Each of an ROV's two lamps lies along the inner face of a 15 mm plastic side plate and must keep its aim, yet come off with hand tools. The lamp is an aluminium cylinder 38 mm across that touches the plate, so its axis is 19 mm from it; a seat 36 mm across and 28.2 long is turned into it between two shoulders. The plate has 5.5 mm holes 32 mm above and below the axis, level with the middle of the seat. A lamp weighs about 0.25 kg, or 5 N in a 2 g hoist. Sixty holders a year work in fresh and sea water.

A saddle that straddles the lamp and squeezes it against the plate needs only the two holes that are there. It is one constant profile, so it is milled from aluminium 6061-T6 plate and then drilled. It shares the lamp's metal, which avoids a galvanic pair between those two. The stainless M5 screws and nuts still form one with the feet in sea water, so they are fitted with barrier paste.

The saddle is 28 mm wide and drops into the 28.2 mm seat, whose shoulders stop the lamp from sliding. Its inside is 36.1 mm across, and the wall round it is 5.45 mm thick. An inside of 36 mm, the same as the seat, would leave no play for tolerances or anodising, and a tight saddle won't drop over the seat.

The feet end 18.5 mm from the axis, 0.5 short of the plate, and still stop 0.45 short once the arch rests on the seat. The screws therefore pull on the lamp before the feet can touch, and friction holds its angle. The feet are 7 mm thick and reach 38 mm from the axis, 6 past the hole centres. Radii of 4.5 mm join them to the arch, where the clamping force bends the part most.

The model, in build123d:

```python
"""Lamp saddle. Z is the lamp's axis, measured from the lamp's front face, so the middle of the seat is at z = 38; the plate lies toward +X."""

import math
from build123d import *

CLEAR = {2: 2.4, 3: 3.4, 4: 4.5, 5: 5.5, 6: 6.6, 8: 9, 20: 20.2}
MOUNT_FILLET = 4.5
LAMP_D = 38
SADDLE_Z, SADDLE_W, SADDLE_WALL, SADDLE_FOOT, SADDLE_GAP, SADDLE_SCREW_Y, SADDLE_Y = 38, 28, 4.5, 7, 0.5, 32, 38
WAIST_D = 36  # the lamp's seat
SADDLE_PLAY = 0.1  # lets the saddle drop over the seat
DOWN = (Align.CENTER, Align.CENTER, Align.MAX)


def frame(origin, z_dir, x_dir=None):
    return Plane(origin, x_dir=x_dir, z_dir=z_dir).location


def bore(d, depth):
    Cylinder(d / 2, depth, align=DOWN, mode=Mode.SUBTRACT)


def at_height(sketch, z):
    return sketch.moved(Pos(0, 0, z))


def corners_at(sketch, points):
    return [v for v in sketch.vertices() if any(math.dist((v.X, v.Y), p) < 0.01 for p in points)]


SADDLE_SOLE = LAMP_D / 2 - SADDLE_GAP  # stands off the plate, so the screws squeeze the lamp


def saddle_shape():
    outer = LAMP_D / 2 + SADDLE_WALL
    with BuildSketch() as saddle:
        Circle(outer)
        Rectangle(SADDLE_SOLE, 2 * outer, align=(Align.MIN, Align.CENTER))
        with Locations((SADDLE_SOLE - SADDLE_FOOT / 2, 0)):
            Rectangle(SADDLE_FOOT, 2 * SADDLE_Y)
        fillet(corners_at(saddle, [(SADDLE_SOLE - SADDLE_FOOT, s * outer) for s in (-1, 1)]), MOUNT_FILLET)
        Circle((WAIST_D + SADDLE_PLAY) / 2, mode=Mode.SUBTRACT)
        Rectangle(LAMP_D, WAIST_D + SADDLE_PLAY, align=(Align.MIN, Align.CENTER), mode=Mode.SUBTRACT)
    return saddle.sketch


with BuildPart() as saddle:
    extrude(at_height(saddle_shape(), SADDLE_Z), SADDLE_W / 2, both=True)
    with Locations(*[frame((SADDLE_SOLE, s * SADDLE_SCREW_Y, SADDLE_Z), (1, 0, 0)) for s in (-1, 1)]):
        bore(CLEAR[5], SADDLE_FOOT)

result = saddle.part
```
